- Six of these pins carry the torque of a small flooded reducer from its orbiting acetal wheel to the output.
- The wheel is 8.5 mm thick. The pins stand on a 10 mm radius, between a bearing seat of 13.9 mm diameter and tooth roots on 27.6 mm.
- A counterweight turns 0.5 mm below the wheel, so nothing may stick out there.
- Each pin carries a ball bearing, 2 mm bore, 6 mm outside and 2.5 mm wide. Its lower face lies 0.3 mm above the wheel's upper face.
- Radial load at the middle of that bearing: 40 N rated, 100 N peak.
- Fresh water; 120 a year.

The bearing's 2 mm bore makes the journal the weakest section. The load acts 1.25 mm above its shoulder: 100 × 1.25 / (π × 2³ / 32) = 159 MPa at peak and 64 MPa rated. Stainless 303 bears this, resists fresh water and turns freely, so the pin comes from bar in one chucking.

In the wheel the shank grows to 2.54 mm, 0.04 mm over a 2.5 mm hole. Over the full 8.5 mm of acetal the edge pressure stays near 24 MPa at peak.

A 3.3 mm countersunk head stops the pin when it is pressed in from below. It lies flush, clear of the counterweight, and fixes the shoulder 0.3 mm above the wheel. The journal is ground to 2.004 mm for a light press in the bearing. Small tapers lead in both fits. The lower one leaves the shoulder 2.38 mm across, but the bearing's corner may open to 2.6 mm, so the shoulder is no sure stop. Rest the pin's head on a flat block and press the bearing on with a flat punch until its inner ring is flush with the pin's end: journal and ring are both 2.5 mm long, so this sets the 0.3 mm gap. The whole pin is 11.3 mm long.

CAD program (CadQuery, mm):

```python
"""Drive pin."""

import cadquery as cq

LEAD_IN = 0.3
RING_PRESS = 0.008
THROW_Z = 8.5
PLANET_LAND = 1
LOW_BEARING, HIGH_BEARING = (8, 12, 3.5), (8, 14, 4)  # the orbiting wheel's MR128 and MR148, on either side of its land; the upper lies next to the rollers
HIGH_BEARING_Z = THROW_Z + LOW_BEARING[2] + PLANET_LAND
ECCENTRIC_TOP_Z = HIGH_BEARING_Z + HIGH_BEARING[2]
DRIVE_PIN_D = 2.5
DRIVE_HEAD_D = 3.3
DRIVE_PIN_PRESS = 0.04
ROLLER = (2, 6, 2.5)  # an MR62 on each pin rolls round its hole in the output's flange: 40 N at 0.6 N m
CARRIER_Z = ECCENTRIC_TOP_Z + 0.3


def half_section(*points):
    """The (radius, height) outline of a round piece."""
    return cq.Workplane("XZ").polyline(points).close()


DRIVE_SHANK_R, DRIVE_JOURNAL_R, DRIVE_SHOULDER_Z = (DRIVE_PIN_D + DRIVE_PIN_PRESS) / 2, (ROLLER[0] + RING_PRESS / 2) / 2, CARRIER_Z - THROW_Z
DRIVE_PIN_L = DRIVE_SHOULDER_Z + ROLLER[2]  # the bearing is pressed on until flush with this end, which sets its height
DRIVE_PIN = [(DRIVE_HEAD_D / 2, 0), (DRIVE_SHANK_R, DRIVE_HEAD_D / 2 - DRIVE_SHANK_R), (DRIVE_SHANK_R, DRIVE_SHOULDER_Z - LEAD_IN), (DRIVE_SHANK_R - 0.08, DRIVE_SHOULDER_Z),
             (DRIVE_JOURNAL_R, DRIVE_SHOULDER_Z), (DRIVE_JOURNAL_R, DRIVE_PIN_L - LEAD_IN), (DRIVE_JOURNAL_R - 0.1, DRIVE_PIN_L)]

pin = half_section((0, 0), *DRIVE_PIN, (0, DRIVE_PIN_L)).revolve(360, (0, 0, 0), (0, 1, 0))

result = pin
```
